- Moving table of a small electric slide, 1,500 a year; carries 8 kg, 400 N along its top, driven through the front plate 32 below the top, or 9.9 N m of tipping.
- Datum: top plane, front face, centreline.
- Tooling: four M4 on 25 x 40 along, middle 37.5 back, with a hole and slot for 3 mm dowels there, 25 apart.
- Guide rail: 9 wide, 80 long, top 6 down; four M3 from below, 11.5 back, then every 20; screws reach 3 in.
- Front plate: two M4, 3.7 down, and two 3 mm dowels, 9 down, all 13.5 off centre.
- End cover, 82.5 back: two M3, 4.8 down, 12 off centre. Its rubber buffers meet the stop lugs 11.5 down, and end an overrun at up to 650 N, which also comes in through the front plate, 32 down.
- Fixed parts it passes over: guide block, 20 wide, top 8 down; its seat, 29.5 wide, screw heads 12.1 down; two stop lugs, same width, tops 8.5 down, never nearer the front than 39; body, 15.5 down.
- Clean, dry tooling face wanted.

The section is nearly constant along the stroke, so the table is a length of 6061 extrusion, 34 x 14.5 x 82.5 mm. Only the rail's bed, the way for the lugs, the lands, the ends and the holes are machined.

The underside follows what it passes. A 21 mm channel clears the block by 0.5 mm a side, and the skirts stand 30.4 mm apart over the seat. From 35 mm back to the rear end the channel is widened to 30.4 mm for the lugs. The rail lies in a bed 1 mm deep, which lines it up.

Tooling rests on two lands, 9 mm wide and 0.5 mm proud. They are skimmed after anodising, so only narrow strips need to be flat. The rail's threads are blind and leave 0.8 mm under the top.

For strength I count the roof alone, 5.5 mm thick and less two M4 holes: 26 x 5.5² / 6 = 131 mm³, so 400 N x 32 mm = 12.8 N m gives 98 MPa. An overrun into the buffers is the worst case: the front plate pulls with 650 N, 28.75 mm below the middle of the roof. That is 18.7 N m and 143 MPa, or 147 MPa with the direct pull, and 6061-T6 yields at about 240 MPa.

CAD program (CadQuery, mm):

```python
"""Table."""

import cadquery as cq


def four(x, y, about=(0, 0)):
    """The corners of an x by y pattern."""
    return [(about[0] + i * x / 2, about[1] + j * y / 2) for i, j in ((1, 1), (-1, 1), (-1, -1), (1, -1))]


def pair(x, y):
    """Two places, x apart, at height y."""
    return [(-x / 2, y), (x / 2, y)]


def symmetric(half):
    """A whole outline from its right half, which runs upward."""
    return half + [(-x, y) for x, y in reversed(half)]


SLIP = 0.02
EDGE = 0.3
PITCH = {3: 0.5, 4: 0.7}
THREAD_MOUTH = 0.2
POINT, PILOT_OVER = 0.3, 0.6  # a drill's cone over its diameter; its depth past a reamer
BODY_H = 32.5
DOWEL, DOWEL_DEPTH, SLOT_L = 3, 3.2, 4

HEIGHT, LAND_RISE = 48, 0.5
PLATE_W = 34
PLATE_T = 10.5
PLATE_CHAMFER = 1.5
PLATE_SCREW_SPAN, PLATE_SCREW_DROP, PLATE_THREAD = 27, 3.7, 8.5
PLATE_PIN_DROP = 9
PLATE_PIN_IN = 5
RAIL_W = 9
RAIL_H = 6.5
RAIL_PITCH = 20
RAIL_X = -52
GUIDE_H = 10
SEAT_FLOOR = 2.5
SEAT_SUNK = 3
SEAT_R = 3.5
SEAT_Z = BODY_H - SEAT_SUNK
BLOCK_Z = SEAT_Z + SEAT_FLOOR
RAIL_Z = BLOCK_Z + GUIDE_H
TABLE_L, TABLE_W, TABLE_H, LAND_W = 82.5, PLATE_W, 14.5, 9
CHANNEL_W, CHANNEL_ROOF, SKIRT_GAP, SKIRT_H = 21, 7, 30.4, 3
LUG_WAY_L, LUG_WAY_H = 47.5, 6.5  # the channel is widened where the stop lugs run
RAIL_ROOF, RAIL_BED_W, RAIL_THREAD = HEIGHT - RAIL_Z, RAIL_W + 0.05, 3.9
LOAD_ROWS, LOAD_PITCH, LOAD_MIDDLE, LOAD_THREAD = 25, 40, 37.5, 5
LOAD_HOLES, LOAD_DOWELS = four(LOAD_ROWS, LOAD_PITCH, (0, -LOAD_MIDDLE)), pair(-LOAD_ROWS, -LOAD_MIDDLE)
BED_HOLES = [(0, RAIL_X + PLATE_T + (k - 1.5) * RAIL_PITCH) for k in range(4)]
FRONT_FACE = cq.Plane((0, 0, 0), (1, 0, 0), (0, 0, 1))
REAR_FACE = cq.Plane((0, 0, -TABLE_L), (-1, 0, 0), (0, 0, -1))
LAND_FACE = cq.Plane((0, 0, 0), (-1, 0, 0), (0, 1, 0))
BED_FACE = cq.Plane((0, -RAIL_ROOF, 0), (1, 0, 0), (0, -1, 0))
SKIRT_FACE = cq.Plane((0, -TABLE_H, 0), (1, 0, 0), (0, -1, 0))
TABLE_SCREWS, TABLE_PINS = pair(PLATE_SCREW_SPAN, -PLATE_SCREW_DROP), pair(PLATE_SCREW_SPAN, -PLATE_PIN_DROP)


def table_section():
    """The extruded outline."""
    w, edge = TABLE_W / 2, TABLE_W / 2 - PLATE_CHAMFER
    return symmetric([(CHANNEL_W / 2, -CHANNEL_ROOF), (CHANNEL_W / 2, SKIRT_H - TABLE_H), (SKIRT_GAP / 2, SKIRT_H - TABLE_H),
                      (SKIRT_GAP / 2, -TABLE_H), (w, -TABLE_H), (w, -LAND_RISE - PLATE_CHAMFER), (edge, -LAND_RISE),
                      (edge, 0), (edge - LAND_W, 0), (edge - LAND_W, -LAND_RISE)])


END_SCREWS, END_THREAD = pair(24, -4.8), 7.5


def bore(face, places, contour):
    """Round holes of one contour (radius, z), to be cut into a face."""
    hole = cq.Workplane("XZ").polyline(contour).close().revolve(360, (0, 0, 0), (0, 1, 0)).val()
    return cq.Workplane(face).pushPoints(places).eachpoint(lambda loc: hole.moved(loc), True)


def pilot(d):
    """The drill for a reamer."""
    return round(d - 0.2, 1)


def tapped(face, places, size, thread, flat=False):
    core, depth = size - PITCH[size], thread + 1.6 * PITCH[size]
    return bore(face, places, [(0, 0), (size / 2, 0), (size / 2, -thread), (core / 2, -thread), (core / 2, -depth),
                               (0, -depth - (0 if flat else POINT * core))])


def reamed(face, places, d, depth):
    """A blind dowel hole over its flat-bottomed pilot."""
    r, end = pilot(d) / 2, -depth - PILOT_OVER
    return bore(face, places, [(0, 0), (d / 2 + EDGE, 0), (d / 2, -EDGE), (d / 2, -depth), (r, -depth), (r, end), (0, end)])


def mouths(face, places, size):
    """The chamfers of the user's threads."""
    return bore(face, places, [(0, 0), (size / 2 + THREAD_MOUTH, 0), (size / 2, -THREAD_MOUTH), (0, -THREAD_MOUTH)])


table = (
    cq.Workplane("XY")
    .polyline(table_section())
    .close()
    .extrude(-TABLE_L)
)
table = (
    table.edges("|Z")
    .filter(lambda e: abs(e.Center().x) < 11 and e.Center().y < -CHANNEL_ROOF + 0.1)
    .fillet(0.5)
)
table = (
    table.edges("|Z")
    .filter(lambda e: abs(e.Center().x) > 15 and e.Center().y < -11)
    .fillet(0.4)
)

rail_bed = (
    cq.Workplane("XY")
    .center(0, -RAIL_ROOF - RAIL_H / 2)
    .rect(RAIL_BED_W, RAIL_H)
    .extrude(-TABLE_L)
)
lug_way = (
    cq.Workplane(SKIRT_FACE)
    .center(0, -TABLE_L)
    .rect(SKIRT_GAP, 2 * LUG_WAY_L)
    .extrude(-LUG_WAY_H)
    .edges("|Y")
    .fillet(SEAT_R)
)
# The user's dowel hole, and the slot that points at it.
dowel_hole = reamed(LAND_FACE, LOAD_DOWELS[:1], DOWEL + SLIP, DOWEL_DEPTH)
dowel_slot = (
    cq.Workplane(LAND_FACE)
    .pushPoints(LOAD_DOWELS[1:])
    .slot2D(SLOT_L, DOWEL + SLIP)
    .extrude(-DOWEL_DEPTH)
)

result = (
    table.cut(rail_bed)
    .cut(lug_way)
    .cut(tapped(BED_FACE, BED_HOLES, 3, RAIL_THREAD, flat=True))
    .cut(tapped(LAND_FACE, LOAD_HOLES, 4, LOAD_THREAD))
    .cut(mouths(LAND_FACE, LOAD_HOLES, 4))
    .cut(dowel_hole)
    .cut(dowel_slot)
    .cut(tapped(FRONT_FACE, TABLE_SCREWS, 4, PLATE_THREAD))
    .cut(reamed(FRONT_FACE, TABLE_PINS, DOWEL - SLIP, PLATE_PIN_IN))
    .cut(tapped(REAR_FACE, END_SCREWS, 3, END_THREAD))
)
```
